The upper member of a crawler's scissor lift carries camera head and lamp pod. 300 a year, used under water.

Datum: rear pivot axis; distances forward, x from the centreline.
- Pivot: 8 mm rod in bushes 10 outside, flanges 1 thick, between links at x ±42.7.
- Rollers, 10 in diameter, enter each side from x 36 to 31, travelling 93 to 240 forward.
- Head, 9 below the axis: M4 threads x ±23 at 173 and 192; 5 mm pins at (23, 214), (-23, 165).
- Pod, 9 above, front at 244: M4 threads x ±8.5 at 230. Its 4 mm lead passes at (13, 92). Sealed leads leave it at (-20.5, 210) for a 4 mm signal lamp facing forward.
- Cable clip below, M4, at (-23, 17).
- A fixed lifting eye, 36 wide on a 20 mm post, stands at 46; the beam sinks past it.

Worst load: 200 N down, 336 forward, rollers at 93.

Head and pod fix the thickness at 18 mm. I mill the beam from 6061 plate, 255 mm long and 72 mm wide, widening to 83.2 mm at the pivot to meet the bush flanges.

Each side has a roller track 10.25 mm high and 6 mm deep. It is open and flared at the front, so the beam slides onto its rollers.

A pocket from below leaves a 4 mm web on top and 4 mm behind the tracks. A 42 x 51 mm window lets the lifting eye through. The hardest section is over the rollers: 200 N x 243 mm = 49 N m, about 43 MPa with tracks, pocket and lead hole taken out.

Head screws enter from above and pod screws from below, all in solid metal with sunk heads. The signal lamp's leads run in two drilled holes that meet inside, with an O-ring groove at the pod. A 3.2 mm hole through beam and rod takes a pin that holds the rod while its end screws are driven.

The model, in build123d:

```python
"""Top beam. Its origin is the rear pivot, and forward is -y.

Places from which LIFT_Y is subtracted are measured from the front axle, 144 mm ahead of the pivot.
"""

import math
from build123d import *

X, Y, Z = Vector(1, 0, 0), Vector(0, 1, 0), Vector(0, 0, 1)
SIDES = (-1, 1)


def pairs(x, ys):
    return [(s * x, y) for y in ys for s in SIDES]


PITCH = {2: 0.4, 2.5: 0.45, 3: 0.5, 4: 0.7, 5: 0.8, 6: 1, 8: 1.25, 12: 1.5, 16: 1.5, 17: 1, 22: 1.5}
TAP_DRILL = {2: 1.6, 2.5: 2.05, 3: 2.5, 4: 3.3, 5: 4.2, 6: 5, 8: 6.8, 12: 10.5, 16: 14.5, 22: 20.5}
CLEAR = {2: 2.4, 2.5: 2.9, 3: 3.4, 4: 4.5, 5: 5.5, 6: 7}
COUNTERBORE = {2.5: 5, 3: 6, 4: 8}
PLAY = 0.1  # end float
LEAD = 0.5  # lead-in chamfer
FINE_WIDE = 2.1
FINE_DEEP = 1.15
PORT_D, PORT_RING = 5, 7  # the port of the signal lamp's leads, and the bore of the O-ring round it
LINK = 250
LIFT_RISE = 100
LIFT_Y, LIFT_Z = 144, 153  # the driven shaft
LIFT_RANGE = (-7, 44.5)  # 161 mm of stroke
LIFT_ANGLE = math.degrees(math.asin(LIFT_RISE / LINK))
SPAN, SPAN_LOW, SPAN_HIGH = (LINK * math.cos(math.radians(LIFT_ANGLE + a)) for a in (0, *LIFT_RANGE))
TOP_Z = LIFT_Z + LIFT_RISE
PIVOT_BUSH = (8, 10, 5.5, 15)
BUSH_FLANGE = 1
SLIDE_ROLLER = (5, 10, 5.5, 15)
SLOT = SLIDE_ROLLER[1] + 0.25
INNER_X = 42.7
BEAM_X, BEAM_Z, BEAM_FRONT = 36, 9, -100
BEAM_TAIL, TRACK_DEEP, TRACK_MOUTH = 11, 6, (6, 1.2)
CLIP_AT = (-23, -17)  # with the lift down, the cable clip hangs over the bevelled edge of the gearbox under the beam
EYE_WINDOW = (-21, 21, -76, -25, 9)  # the beam sinks past the lifting eye
TOMMY_D = 3.2  # a 3 mm pin through beam and top rod holds the rod while its screws are driven
EAR_X = INNER_X - BUSH_FLANGE - PLAY
HEAD_Y = -192
FORK_BACK = 74
ROLL_Y = HEAD_Y + FORK_BACK
SOCKET_AT = 40
GUIDE_PIN = (5, 20)
CARRIER_Y, CARRIER_LONG = ROLL_Y + SOCKET_AT, 62
CAP_POD_SOCKET = (13, 9)
BEAM_SCREWS, BEAM_SINK, HEAD_PINS = pairs(23, (-48, -29)), 5, [(23, -70), (-23, -21)]
BEZEL_T = 5
POD_Y = BEAM_FRONT + BEZEL_T
POD_SCREWS = pairs(8.5, (9,))
POD_WAY = 29
POD_LEAD_D = 4
BEAM_WEB, POD_LEAD_WAY = 4, (CAP_POD_SOCKET[0], 52)
BEAM_GROMMET = (POD_LEAD_D, 11, 13.5, BEAM_WEB)
SIGNAL_PORT = (-20.5, POD_Y + POD_WAY)
SIGNAL_D, SIGNAL_X, SIGNAL_Z = 4, -23, 248


def seat(point, out, x=None):
    """The place of something whose z axis points out of a face."""
    return Plane(origin=point, z_dir=out, x_dir=x or (Y if abs(out.X) > 0.9 else X)).location


def at_z(z, points, y0=0):
    return [(x, y0 + y, z) for x, y in points]


def broken(corners):
    """The points of a polygon; a third number chamfers that corner."""
    points = []
    for k, (u, v, *size) in enumerate(corners):
        if not size:
            points.append((u, v))
            continue
        for other in (corners[k - 1], corners[(k + 1) % len(corners)]):
            far = math.dist((u, v), other[:2])
            points.append((u + (other[0] - u) * size[0] / far, v + (other[1] - v) * size[0] / far))
    return points


def half_section(profile):
    """Radii and heights of a turned profile of (diameter, z) or (diameter, z, chamfer)."""
    return broken([(d / 2, *rest) for d, *rest in profile])


def section_of(profile):
    return Face(Wire.make_polygon([(r, 0, z) for r, z in half_section(profile)]))


def outline(corners):
    add(Face(Wire.make_polygon([(u, v, 0) for u, v in broken(corners)])))


def panel(x0, x1, y0, y1, r=0, mode=Mode.ADD):
    with Locations(((x0 + x1) / 2, (y0 + y1) / 2)):
        if r:
            RectangleRounded(x1 - x0, y1 - y0, r, mode=mode)
        else:
            Rectangle(x1 - x0, y1 - y0, mode=mode)


def holes(points, out, steps):
    """Holes under points on a face that looks along out; steps are (diameter, depth) down the wall."""
    cutter = Solid.revolve(section_of([(0, -steps[0][1]), *[(d, -depth) for d, depth in steps], (0, -steps[-1][1])]), 360, Axis.Z)
    with Locations(*[seat(point, out) for point in points]):
        add(cutter, mode=Mode.SUBTRACT)


def drilled(points, out, d, depth):
    holes(points, out, [(d, 0), (d, depth)])


def pointed(points, out, d, depth):
    """Blind holes that end in the drill's point."""
    holes(points, out, [(d, 0), (d, depth), (0.1 * d, depth + 0.27 * d)])


def reamed(points, out, d, depth, lead=LEAD):
    holes(points, out, [(d + 2 * lead, 0), (d, lead), (d, depth)])


def tapped(points, out, size, depth, core=None):
    """A thread of that depth; its tap drill goes on for two pitches, or to the depth core."""
    holes(points, out, [(size, 0), (size, depth), (TAP_DRILL[size], depth), (TAP_DRILL[size], core or depth + 2 * PITCH[size])])


def counterbored(points, out, size, sink, depth):
    holes(points, out, [(COUNTERBORE[size], 0), (COUNTERBORE[size], sink), (CLEAR[size], sink), (CLEAR[size], depth)])


def ring_grooves(points, out, bore):
    """Face grooves for fine O-rings of that bore."""
    with Locations(*[seat(point, out) for point in points]):
        add(Solid.revolve(section_of([(bore, 0), (bore, -FINE_DEEP), (bore + 2 * FINE_WIDE, -FINE_DEEP), (bore + 2 * FINE_WIDE, 0)]), 360, Axis.Z), mode=Mode.SUBTRACT)


front = BEAM_FRONT - LIFT_Y
with BuildPart() as beam:
    with BuildSketch() as plan:
        outline([(-BEAM_X, front, 4), (BEAM_X, front, 4), (BEAM_X, -18), (EAR_X, -9), (EAR_X, BEAM_TAIL, 2), (-EAR_X, BEAM_TAIL, 2), (-EAR_X, -9), (-BEAM_X, -18)])
        fillet([v for v in plan.vertices() if abs(v.Y + 18) < 0.01], 10)
    extrude(amount=BEAM_Z, both=True)
    chamfer(beam.edges().group_by(Axis.Z)[-1], 1)
    with BuildSketch(Plane.XY.offset(-BEAM_Z)):  # lightening pocket
        panel(-26, 26, CARRIER_Y + CARRIER_LONG - LIFT_Y + 2, *EYE_WINDOW[3:])
    extrude(amount=2 * BEAM_Z - BEAM_WEB, mode=Mode.SUBTRACT)
    with BuildSketch():
        panel(*EYE_WINDOW)
    extrude(amount=BEAM_Z, mode=Mode.SUBTRACT)
    for s in SIDES:
        with BuildSketch(Plane.YZ.offset(s * BEAM_X)):  # track of the slider, flared at its mouth
            with Locations(((front - SPAN_HIGH) / 2, 0)):
                SlotCenterToCenter(-front - SPAN_HIGH + 1, SLOT)
            throat, lip = front + TRACK_MOUTH[0], SLOT / 2 + TRACK_MOUTH[1]
            outline([(front, -lip), (throat, -SLOT / 2), (throat, SLOT / 2), (front, lip)])
        extrude(amount=-s * TRACK_DEEP, mode=Mode.SUBTRACT)
    drilled([(EAR_X, 0, 0)], X, PIVOT_BUSH[1], 2 * EAR_X)
    counterbored(at_z(BEAM_Z, BEAM_SCREWS, -LIFT_Y), Z, 4, BEAM_SINK, 2 * BEAM_Z)
    counterbored(at_z(-BEAM_Z, POD_SCREWS, POD_Y - LIFT_Y), -Z, 4, BEAM_SINK, 2 * BEAM_Z)
    drilled([(0, 0, BEAM_Z)], Z, TOMMY_D, 2 * BEAM_Z)
    reamed(at_z(-BEAM_Z, HEAD_PINS, -LIFT_Y), -Z, GUIDE_PIN[0] + PLAY, 2 * BEAM_Z)
    drilled(at_z(BEAM_Z, [POD_LEAD_WAY], -LIFT_Y), Z, BEAM_GROMMET[1], BEAM_WEB)
    drilled(at_z(BEAM_Z, [SIGNAL_PORT], -LIFT_Y), Z, PORT_D, TOP_Z + BEAM_Z - SIGNAL_Z + 1.5)
    ring_grooves(at_z(BEAM_Z, [SIGNAL_PORT], -LIFT_Y), Z, PORT_RING)
    pointed([(SIGNAL_X, front, SIGNAL_Z - TOP_Z)], -Y, SIGNAL_D, SIGNAL_PORT[1] - BEAM_FRONT + 3)
    tapped(at_z(-BEAM_Z, [CLIP_AT]), -Z, 4, 8)

result = beam.part
```
